- Job: hold a satellite's spring-loaded pusher down while the craft is mated to its launcher adapter. It is taken out before flight.
- Datum: the adapter's centre. The part lies on a radius and is worked from outside.
- Pusher stem: 30 mm across, with a 10.25 mm cross hole on this radius.
- Adapter: a 10.25 mm hole out to 100 mm, an M12 thread from there to 122 mm, then a 20 mm drilled well from 125 mm, with a conical floor. The well opens through the adapter's sloping side at about 140 mm.
- Fixture: the adapter stands on its flat top, which lies 14 mm below the part's axis and reaches out to 210 mm.
- Craft: once mated, its underside hangs about 100 mm above the part's axis, with a thin shutter lowest.
- Load: 1.43 kN across the part, where stem meets adapter.
- Turned by hand with a plain bar; used repeatedly in an aluminium thread.
- Two a year.

The spring tries to shear the part at the stem's surface. A 9.8 mm nose passes the 10.25 mm holes and gives 1,430 / 75 = 19 MPa, so ordinary 304 stainless is ample, and it won't rust between uses.

The nose ends 3 mm from the centre, 12 mm inside the stem, with a tapered lead to find the hole. Ten turns of M12 draw it back 17.5 mm, which clears the stem by 5.5 mm. The thread is 15 mm long, with a relief behind it.

The 18 mm head has a cone to suit the well's drilled floor. It runs out to 160 mm, so a 6 mm cross hole at 154 mm stands outside the adapter for the bar. The fixture, 14 mm below the axis, keeps the bar from going full circle: with its short end no more than 4 mm out of the head, and its long end no more than 80 mm, so that it passes 11 mm under the mated craft, it swings over the top for half a turn, and is then drawn out and put back on the first side. Everything but that hole is turned; at 157 mm long, the piece is supported by the tailstock.

The model, in build123d:

```python
"""Cocking screw. Pins the pusher down until the clamp is shut, and again before it is opened by hand; it is taken out for flight. Its axis is a radius of the adapter."""

import math
from build123d import *

def tan(degrees):
    return math.tan(math.radians(degrees))


COCK_TIP = 3
COCK_THREAD = (12, 104, 125)
COCK_HEAD = (18, 160)
UP = (Align.CENTER, Align.CENTER, Align.MIN)
HERE = Location()
ALONG_X = Rot(0, 90, 0)


def half_section(points):
    """A sketch of (radius, height) points, to revolve about Z."""
    with BuildSketch(Plane.XZ) as sketch:
        Polygon(*points, align=None)
    return sketch.sketch


def boss(spots, d, z0, z1, at=HERE, mode=Mode.ADD):
    with Locations(*[at * Pos(x, y, z0) for x, y in spots]):
        Cylinder(d / 2, z1 - z0, align=UP, mode=mode)


def bore(spots, d, z0, z1, at=HERE):
    boss(spots, d, z0, z1, at, Mode.SUBTRACT)


def drill_point(depth, radius, r):
    """The height at radius r of the cone that a drill of that radius leaves under that depth."""
    return depth - (radius - r) * tan(31)


(size, start, seat), (head, end), nose = COCK_THREAD, COCK_HEAD, 4.9
cone = [(r, drill_point(seat, head / 2 + 1, r)) for r in (nose, head / 2)]
with BuildPart() as part:
    revolve(half_section([
        (0, COCK_TIP), (nose - 1, COCK_TIP), (nose, COCK_TIP + 3), (nose, start - 1), (size / 2, start), (size / 2, seat - 6), (nose, seat - 6),
        *cone, (head / 2, end), (0, end)]), Axis.Z)
    bore([(6 - end, 0)], 6, -head, head, ALONG_X)  # for a tommy bar

result = part.part
```
